- Upright edge of a cargo case, at each of its four corners. Datum: the case's outer corner at its underside.
- Two wall panels meet here. Their outer sides lie 1.5 mm in from the case's outer faces, and they end 6.5 mm from the corner.
- The lid closes at height 200.
- Horizontal profiles start 20.4 mm from the corner on both faces, at bottom and top.
- Moulded caps sit over the corner at both ends, with inside corners rounded to 5.5 mm; the lower one is also rounded like that along its bottom edges. Each is held on both faces by a 3 mm rivet 13 mm from the corner, at heights 19 and 181.
- Load: up to 260 N along the post when one of the case's hanging points is proof-loaded.
- 1,200 a year.

This post has to close the gap between two walls and carry a pull from top to bottom. An equal angle does both. Legs of 20 mm fill the space up to the horizontal profiles with 0.4 mm to spare, and overlap each wall by 13.5 mm for the adhesive. At 1.5 mm thick the outside is flush with the case's faces. Less two rivet holes the section has about 45 mm², so 260 N makes only about 6 MPa.

The heel has a 6 mm radius, a little more than the caps' 5.5, so that the caps seat on the flat faces and not on the curve.

The post runs from height 6 to 200. It starts above the lower cap's rounded inside, and ends level with the lid's seam.

It is sawn from an extruded aluminium angle. A jig places the four 3.2 mm holes, two in each leg, to match the caps.

CAD program (FreeCAD, mm):

```python
"""Corner post."""

import math
import FreeCAD as App
import Part
from FreeCAD import Vector

RIVET_HOLE = 3.2
CASE_H = 220
LID_H = 20
SEAM = CASE_H - LID_H
PROFILE_T = 1.5
PROFILE_R = 6
POST_W = 20
POST_RIVET = (13, 19)


def angle_section(across, up):
    """An angle with a round heel; a negative up turns that leg down."""
    t, r, way = PROFILE_T, PROFILE_R, math.copysign(1, up)
    inner = r - (r - t) * math.sqrt(0.5)
    outer = r - r * math.sqrt(0.5)
    inside = Part.Arc(Vector(r, way * t, 0), Vector(inner, way * inner, 0), Vector(t, way * r, 0))
    heel = Part.Arc(Vector(0, way * r, 0), Vector(outer, way * outer, 0), Vector(r, 0, 0))
    leg_across = Part.makePolygon([Vector(r, 0, 0), Vector(across, 0, 0), Vector(across, way * t, 0), Vector(r, way * t, 0)])
    leg_up = Part.makePolygon([Vector(t, way * r, 0), Vector(t, up, 0), Vector(0, up, 0), Vector(0, way * r, 0)])
    return Part.Face(Part.Wire(leg_across.Edges + [inside.toShape()] + leg_up.Edges + [heel.toShape()]))


POST_HOLES = (POST_RIVET[1], SEAM - POST_RIVET[1])


def through_both_faces(spots):
    """Places and inward directions of holes or rivets (from the corner, height) on the faces y = 0 and x = 0 of a corner."""
    return [place for s, z in spots for place in ((Vector(s, 0, z), Vector(0, 1, 0)), (Vector(0, s, z), Vector(1, 0, 0)))]


section = angle_section(POST_W, POST_W).translated(Vector(0, 0, PROFILE_R))
post = section.extrude(Vector(0, 0, SEAM - PROFILE_R))
for point, inward in through_both_faces([(POST_RIVET[0], z) for z in POST_HOLES]):
    post = post.cut(Part.makeCylinder(RIVET_HOLE / 2, 2 * PROFILE_T, point, inward))

result = post
Part.show(result)
```
